Design the sheet for a servo motor's rotor core, a 45 mm stack that carries ten magnets and drives the shaft.

The shaft's seat is 26.03 ±0.005 mm across. Its key is 8 mm wide and 40 mm long, and its top lies 16 mm from the axis. The core must sit on the seat without play. The magnets are 13.5 mm wide and 3.5 mm thick, flat below and curved above to a 52 mm circle; one lies in line with the key. They are glued on and banded afterwards, and need something to place them sideways. Peak torque is 9.54 N m, top speed 5000 rpm. The customer pays for quick starts, so every bit of inertia counts.

We build 20,000 of these cores a year.

Ten flats, 22.5 mm from the axis, put the magnets' tops on the 52 mm circle. Between the flats the sheet rises by 0.5 mm, which leaves seats 13.7 mm wide: 0.1 mm of play on each side of a magnet, and no jig needed.

The bore is 26 mm, punched within +0.02/-0.042, so it is always at least 0.005 mm tight on the seat. That fit centres the core, and the key drives it. At peak torque the key presses with 9.54 / 0.013 = 730 N on about 3 x 32 mm, or 8 MPa. Its slot is 8.04 mm wide and leaves 0.3 mm above the key.

Eight 5 mm holes on a 35 mm circle take 54 g out of the stack and save about 0.17 kg cm². The place at the key has none, since the slot is there, nor has the one opposite, for balance. The material is M400-50A, 0.5 mm thick, and one stroke of a compound die cuts everything.

CAD program (FreeCAD, mm):

```python
"""Rotor lamination."""

import math
import FreeCAD as App
import Part
from FreeCAD import Vector

SLIP = 0.04
KEYWAY_DEPTH = 4
CORE_SEAT_D = 26
SHEET = 0.5
POLES = 10
ROTOR_D = 52
MAGNET_T = 3.5
MAGNET_W = 13.5
MAGNET_X, MAGNET_RIB_H = ROTOR_D / 2 - MAGNET_T, 0.5
ROTOR_HOLE_D, ROTOR_HOLE_PCD = 5, 35
CORE_KEY, KEY_HEADROOM = (8, 7, 40), 0.3


def polar(radius, angle):
    return radius * math.cos(math.radians(angle)), radius * math.sin(math.radians(angle))


def evenly(count, start=0):
    return [start + 360 * k / count for k in range(count)]


def on_circle(diameter, angles):
    return [polar(diameter / 2, angle) for angle in angles]


def circle_of(diameter, count, start=0):
    return on_circle(diameter, evenly(count, start))


CORE_KEYWAY_FLOOR = CORE_SEAT_D / 2 - KEYWAY_DEPTH


def around(points, count):
    """One sector's (x, y) points, repeated round the axis."""
    return [App.Rotation(Vector(0, 0, 1), angle).multVec(Vector(x, y, 0)) for angle in evenly(count) for x, y in points]


def mirrored(points):
    return [(x, -y) for x, y in points] + points[::-1]


ROTOR_OUTLINE = around(mirrored([(MAGNET_X + MAGNET_RIB_H, MAGNET_W / 2 + 0.1), (MAGNET_X, MAGNET_W / 2 + 0.1)]), POLES)

lamination = Part.Face(Part.makePolygon(ROTOR_OUTLINE + ROTOR_OUTLINE[:1])).extrude(Vector(0, 0, SHEET))

bore = Part.makeCylinder(CORE_SEAT_D / 2, SHEET)
key_w = CORE_KEY[0] + SLIP
keyway = Part.makeBox(CORE_KEYWAY_FLOOR + CORE_KEY[1] + KEY_HEADROOM, key_w, SHEET, Vector(0, -key_w / 2, 0))
holes = [
    Part.makeCylinder(ROTOR_HOLE_D / 2, SHEET, Vector(x, y, 0))
    for k, (x, y) in enumerate(circle_of(ROTOR_HOLE_PCD, POLES))
    if k % (POLES // 2)  # none at the key, nor opposite it
]

lamination = lamination.cut(bore.fuse(keyway).removeSplitter())
for hole in holes:
    lamination = lamination.cut(hole)

result = lamination.removeSplitter()
Part.show(result)
```
